On a drum trolley, an 18 mm square steel bar carries the front of the drum and must slide in and out under the frame, held straight by this piece. Measured from the front face of the frame's 10 mm cross bar, which is notched to suit, the largest drum puts 300 N on the sliding bar 331 mm ahead, a support on that bar comes in to 135 mm ahead, and the handle's socket, to which this piece is also joined for good, has its front face 107 mm behind. An M8 clamp screw enters from the right 113 mm ahead, through a weld nut with a 10.4 mm pilot; the workshop is damp and oily, and 3,000 a year are wanted.

The bar hangs its load out in front whenever the trolley tilts, so the moment at the cross bar is 300 × 331 = 99 N m. A square tube of 22 × 1.5 mm has a section modulus of 741 mm³, which gives 134 MPa. S355 carries that with a factor of 2.6. The 19 mm inside leaves the bar 0.5 mm of play on each side.

The tube is 235 mm long. It starts 128 mm ahead of the cross bar's face, which keeps it 7 mm clear of the support at its innermost, and runs back to the socket, so it also works as a spine under the frame.

It is sawn from stock and drilled once, 10.5 mm in the right wall, 15 mm from the mouth, for the nut's pilot. The hole is at mid-height, where bending stress is lowest. Zinc plating follows welding.

CAD program (CadQuery, mm):

```python
"""Guide. The origin is the centre of its mouth, 128 mm ahead of the cross bar's face; z runs to the rear, +x is up and +y is right."""

import cadquery as cq

NUT_HOLE = 10.5
GUIDE, GUIDE_WALL, GUIDE_R, GUIDE_OUT, CLAMP_AT = 22, 1.5, 2.5, 128, 15
HANDLE_Y = 123
SOCKET = 32
GUIDE_L = GUIDE_OUT + HANDLE_Y - SOCKET / 2  # a spine under the deck, up to the socket
size = GUIDE
wall = GUIDE_WALL
radius = GUIDE_R
length = GUIDE_L
nut_at = CLAMP_AT

bore = (
    cq.Workplane("XY")
    .rect(size - 2 * wall, size - 2 * wall)
    .extrude(length)
    .edges("|Z")
    .fillet(radius - wall)
)
nut_hole = (
    cq.Workplane("XZ", origin=(0, 0, nut_at))
    .circle(NUT_HOLE / 2)
    .extrude(-size)
)
tube = (
    cq.Workplane("XY")
    .rect(size, size)
    .extrude(length)
    .edges("|Z")
    .fillet(radius)
    .cut(bore)
    .cut(nut_hole)
)

result = tube
```
